- Stops radio noise from leaving an optical module's housing through the room behind its fibre ports.
- Two metal receptacle barrels, 2.9 mm in diameter and 6.25 mm apart, pass through it. Their free ends let it be pushed on before the housing closes.
- It stands across the barrels in a slot 1.4 mm long and 5.2 mm high, centred on their axes.
- The slot is 14.0 mm wide at the housing's seam, 2.35 mm below the axes, and narrows to 13.6 mm at the top.
- The two metal halves close on it from above and below. It must touch metal all round at 0 to 70 °C.
- 100,000 a year.

Contact all round, with casting tolerances, asks for something both soft and conductive: metal-filled silicone. A flat sheet is enough, so it is die-cut, 1 mm thick, with plain edges and 0.8 mm corners.

The sheet is 5.8 mm high for a 5.2 mm slot, so closing the halves squeezes its rim 0.3 mm above and below, about 10% clear of the barrels. Straight above and below each barrel, 1.5 mm of rubber is pressed into 1.15 mm, about 23%. At 14.2 mm wide it also presses on both side walls. Rubber keeps its volume, and the slot's extra 0.4 mm of length gives it somewhere to bulge: even at the barrels it thickens only to about 1.3 mm.

The two holes are 2.8 mm, 0.1 mm under the barrels, so they grip and stay in place while the optics are laid in.

The part in CadQuery (millimetres):

```python
"""Shield gasket. A wall across the room, round both barrels; closing the housing squeezes its rim.
Drawn lying flat: x is its height, z runs along the barrels, and the origin is midway between their axes."""

import cadquery as cq

PORT_Y = (-6.25 / 2, 6.25 / 2)
GASKET_W, GASKET_H, GASKET_T, GASKET_R, GASKET_HOLE = 14.2, 5.8, 1, 0.8, 2.8

result = (
    cq.Workplane("XY")
    .rect(GASKET_H, GASKET_W)
    .extrude(GASKET_T)
    .edges("|Z")
    .fillet(GASKET_R)
    .faces(">Z")
    .workplane(origin=(0, 0, GASKET_T))
    .pushPoints([(0, y) for y in PORT_Y])
    .hole(GASKET_HOLE)
)
```
